A drone's rotor pulls its 12 mm shaft upward with up to 185 N, and a spring adds 80 N; this piece, fixed by an M5 button-head screw in the shaft's lower end, must pass that pull to the inner ring of the lower ball bearing. Shaft end and inner ring finish flush, the ring is 15.8 mm outside, and the piece turns with both at up to 4,000 rpm, clear of the bearing's outer ring and of its fixed shield, which is sunk 0.3 mm behind the inner ring's face. Below that face there are 8 mm for piece and screw head before the parts of a circuit board; 600 a year are wanted, for a warm and possibly damp housing.

A plain ring does this job. It bears on the shaft's end and on the inner ring at once: the screw holds it to the shaft, and its rim passes the pull to the ring.

The outside is 15.6 mm, 0.2 less than the bearing's inner ring. The M5 screw's play in the bore lets the piece sit up to 0.25 mm off centre, so its edge can reach 0.15 mm past the inner ring; it still clears the fixed shield, which lies 0.3 mm deeper. Between the 12 mm shaft and that edge lie 78 mm² of contact, so 265 N presses with only 3.4 MPa. The bore is 5.5 mm, clearance for the M5 screw.

At 3 mm it is thicker than the load asks, but easy to part off flat and square, and with the 2.75 mm screw head it takes under 6 of the 8 mm. Stainless 303 turns freely and needs no coating that could flake into the bearing. The ring is the same from both sides, so it can't be fitted upside down.

The part in build123d (millimetres):

```python
"""Shaft retainer. z runs up the shaft; the face that meets shaft and bearing lies at z = 24, and the screw's head bears on the one at z = 21."""

from build123d import *

CLEAR = {3: 3.4, 4: 4.5, 5: 5.5}
BEARING_ZS = (24, 52)
HUB_D = 15.6
RETAINER_T = 3


def turned(profile):
    """A solid of revolution about z, from its half section (radius, z)."""
    with BuildPart() as part:
        with BuildSketch(Plane.XZ) as section:
            Polygon(*profile, align=None)
        revolve(section.sketch, Axis.Z)
    return part.part


def ring(bore, outside, z0, z1, edge=0.0):
    """A plain ring, with its four edges broken if asked."""
    a, b = bore / 2, outside / 2
    if not edge:
        return turned([(a, z0), (b, z0), (b, z1), (a, z1)])
    return turned([(a + edge, z0), (b - edge, z0), (b, z0 + edge), (b, z1 - edge), (b - edge, z1), (a + edge, z1), (a, z1 - edge), (a, z0 + edge)])


result = ring(CLEAR[5], HUB_D, BEARING_ZS[0] - RETAINER_T, BEARING_ZS[0])
```
